The idler wheel of a band saw turns on two 6205 bearings (25 x 52 x 15 mm) with a spacer between them, 44 mm over all, and needs a fixed axle that can be tilted slightly to track the blade. The axle stands on a slide, 21 mm behind the inner bearing's back face, within a 106 mm wide slot in the housing. Three hollow M16 screws through the slide push against it on a 76 mm circle, and an M8 screw through each pulls it back. The blade pulls sideways with 9 kN, 19 mm in front of the inner bearing's back face; a thin M20 x 1.5 nut holds the bearings, and 300 are needed a year.

Push and pull screws need a broad face, so the axle has a flange 100 mm across and 14 mm thick, which passes through the 106 mm slot. It stands 2 mm off the slide to leave room for tilt. Three M8 threads on the 76 mm circle take the lock screws.

A 32 mm shoulder, 5 mm long, backs the inner ring only. The 25 mm journal is 41 mm long, 3 mm less than the bearing stack, so the nut clamps the rings and not the axle. But the thin nut's flat face is only about 28 mm across, and the ring's rounded corner reaches out to 27 or 28 mm, so the nut alone hardly bears on the ring. So a steel washer, 20.5 mm bore, 32 mm outside and 3 mm thick, goes under it, as wide as the shoulder at the other end of the stack. It is a separate piece, turned from bar. The washer and the 10 mm nut take 13 of the 14 mm of thread beyond the stack, and the end's chamfer takes the last 1 mm.

Bending is greatest where the journal meets the shoulder: 9 kN x 19 mm = 171 N m on a 25 mm section gives 111 MPa. The load is steady, since the axle does not turn. I use 42CrMo4, which leaves a wide margin for the sharp step.

The sideways pull reaches the slide by friction under three M8 screws, so they must be class 12.9 and fully tightened. At about 27 kN each and a friction of 0.15 they hold 12 kN, a thin margin that is to be tested.

The model, in OpenSCAD:

```openscad
/*
Idler axle, along z with its nut end up.

The inner bearing's back face lies at z = -66, the slide's face at z = -87.
*/

$fn = 96;
eps = 0.01;

PLATE_Z = [-87, -75];
HUB_FACES = [-66, -22];

back = HUB_FACES[0];
face = HUB_FACES[1];
start = PLATE_Z[0] + 2;

chamfer = 1;

// A stepped round piece along z
module axle() {
    end = face - 3 + 17;  // 14 beyond the bearings: washer 3, nut 10, chamfer 1

    rotate_extrude($fn = 192)
        polygon([
            [0, start],
            [100 / 2 - chamfer, start],
            [100 / 2, start + chamfer],
            [100 / 2, back - 5],
            [32 / 2, back - 5],
            [32 / 2, back],
            [25 / 2, back],
            [25 / 2, face - 3],
            [20 / 2, face - 3],
            [20 / 2, end - chamfer],
            [20 / 2 - chamfer, end],
            [0, end]
        ]);
}

module adjusters() {
    for (angle = [0, 120, 240])
        rotate([0, 0, angle])
            translate([38, 0, start - eps])
                cylinder(d = 8, h = back - 5 - start + 2 * eps);
}

difference() {
    axle();
    adjusters();
}
```
